- Joins a submersible motor to its plastic pump housing and encloses the turning magnet carrier in a dry room.
- Datum: the motor's flat front face. It has a 35.95 mm pilot, 3 mm long, and four M4 tapped holes on a 54 mm circle. A 72 × 2 mm O-ring seals on it.
- Pump housing: its flange seats 67 mm in front. Its spigot, 72.8 mm in diameter, reaches 4.8 mm back. A four-lobed ring, 72.69 × 2.62 mm, seals there.
- Seven #8-32 screws on an 86 mm circle, at 45° steps with 135° left out, end 7.6 mm behind the flange. Each is tightened to 720 N. At 3.44 bar the water adds up to 1,520 N in all.
- Carrier: 66 mm across from 10.5 to 64.5 mm, with a 20 mm hub behind.
- Resin surrounds the first 12 mm. The rest stands in fresh or salt water up to 45 °C.
- It must be earthed through the motor. 4,000 a year.

Two seals, two centring fits and seven screws meet in this part. A painted A380 die casting, turned at the fits, serves them all in one piece.

- **Tube:** the wall is mostly 4 to 5 mm, with draft inside and out. The bore clears the carrier by nearly 2 mm at its tightest.
- **Front seal:** a step 2.1 mm deep squeezes the 2.62 mm ring by 20%. The flange seats on metal, so tightening cannot crush the ring. A 73 mm register centres the spigot.
- **Lugs:** 8 mm deep, so the screw tips stay inside. Water pressure adds 1,520 / 7 = 217 N a screw, well under the 720 N of tightening. There are eight lugs, and the one at 135° stays idle.
- **Buried end:** the draft narrows the tube toward the motor, so it could draw out of the resin. Two grooves, 2 mm wide and about 0.8 mm deep, key it.
- **Rear seal:** a 1.5 mm step squeezes the O-ring by 25%.
- **Floor:** 4 mm, with a 36 mm centring hole. Its screws also earth the part, once the paint is broken under them.

CAD program (CadQuery, mm):

```python
"""Bracket."""

import math
import cadquery as cq

BODY_R = 70.5
SCREW_CIRCLE, LUG_R, LUG_BLEND = 86, 6, 4
LUGS = list(range(0, 360, 45))
SCREW_D = 4.166
M4_CLEAR = 4.5
BRACKET_L = 67
BRACKET_R, BRACKET_DRAFT, BRACKET_LUG_L, SMALL_LUG_R, LUG_ROUND = 40.9, 1, 8, 4.8, 1.2
BRACKET_BORE, REGISTER_L, BRACKET_FLOOR = 73, 4, 4
GLAND_D, GLAND_DEPTH = 79.4, 2.1  # for an AS568-150 four-lobed ring
PILOT_D = 36
MOUNT_CIRCLE = 54
RING_SPIGOT_D, RING_SEAT_DEPTH = 72.2, 1.5  # for a 72 x 2 O-ring
RESIN_KEYS, RESIN_KEY_W, RESIN_KEY_D = (3.5, 7.5), 2, 78  # grooves that the resin fills
STOCK = 0.5  # on the machined faces of die castings
MOTOR_D = 127


def lean(length, degrees):
    return length * math.tan(math.radians(degrees))


def circle_of(diameter, angles):
    return [(diameter / 2 * math.cos(math.radians(a)), diameter / 2 * math.sin(math.radians(a))) for a in angles]


LUG_PLACES = circle_of(SCREW_CIRCLE, LUGS)
MOUNT_PLACES = circle_of(MOUNT_CIRCLE, range(0, 360, 90))


def turned(*corners):
    """A solid of revolution through corners (r, z)."""
    return cq.Workplane("XZ").polyline(corners).close().revolve(360, (0, 0, 0), (0, 1, 0))


def ring(bore, diameter, length):
    return cq.Workplane("XY").circle(diameter / 2).circle(bore / 2).extrude(length)


def lugged(radius, places, lug=LUG_R, blend=LUG_BLEND):
    """A disc with a blended screw lug at each place."""
    return (
        cq.Sketch()
        .circle(radius)
        .push(places)
        .circle(lug)
        .reset()
        .clean()
        .vertices()
        .filter(lambda v: abs(math.hypot(v.X, v.Y) - radius) < 0.01)
        .fillet(blend)
        .reset()
    )


def bracket_casting():
    top, inside, hole = BRACKET_L + STOCK, BRACKET_BORE / 2 - 0.3, PILOT_D / 2 - STOCK
    casting = turned((0, -STOCK), (BRACKET_R - lean(top, BRACKET_DRAFT), -STOCK), (BRACKET_R, top), (0, top))
    for flange in (lugged(BRACKET_R - 0.3, LUG_PLACES[::2]), lugged(BRACKET_R - 0.5, LUG_PLACES[1::2], SMALL_LUG_R, 2)):
        lugs = (
            cq.Workplane("XY")
            .placeSketch(flange)
            .extrude(BRACKET_LUG_L + STOCK, taper=2)
            .faces(">Z")
            .edges()
            .fillet(LUG_ROUND)
        )
        casting = casting.union(lugs.rotate((0, 0, 0), (1, 0, 0), 180).translate((0, 0, top)))
    cavity = turned((0, -STOCK), (hole - 0.2, -STOCK), (hole + 0.2, BRACKET_FLOOR),
                    (inside - lean(top, 1.2), BRACKET_FLOOR), (inside, top), (0, top))
    # round the corner between the floor and the wall
    casting = casting.cut(cavity.edges(cq.selectors.RadiusNthSelector(2)).fillet(2))
    lead = turned((0, top), (1.65, top), (1.3, top - 7), (0, top - 7)).val()
    leads = cq.Workplane("XY").pushPoints(LUG_PLACES).eachpoint(lambda place: lead.moved(place))
    return casting.cut(leads)  # cored leads for the tap drill


gland = BRACKET_L - GLAND_DEPTH
bracket = (
    bracket_casting()
    .intersect(cq.Workplane("XY").circle(BODY_R).extrude(BRACKET_L))
    .cut(turned((0, BRACKET_L), (GLAND_D / 2, BRACKET_L), (GLAND_D / 2, gland), (BRACKET_BORE / 2, gland),
                (BRACKET_BORE / 2, gland - REGISTER_L), (0, gland - REGISTER_L)))
    .cut(ring(RING_SPIGOT_D, MOTOR_D, RING_SEAT_DEPTH))
)
for z in RESIN_KEYS:
    bracket = bracket.cut(ring(RESIN_KEY_D, MOTOR_D, RESIN_KEY_W).translate((0, 0, z)))

bracket = (
    bracket.copyWorkplane(cq.Workplane("XY", origin=(0, 0, BRACKET_L)))
    .pushPoints([(0, 0)])
    .hole(PILOT_D)
    .pushPoints(MOUNT_PLACES)
    .hole(M4_CLEAR)
    .pushPoints(LUG_PLACES)
    .hole(SCREW_D, BRACKET_LUG_L + 1)
)

result = bracket
```
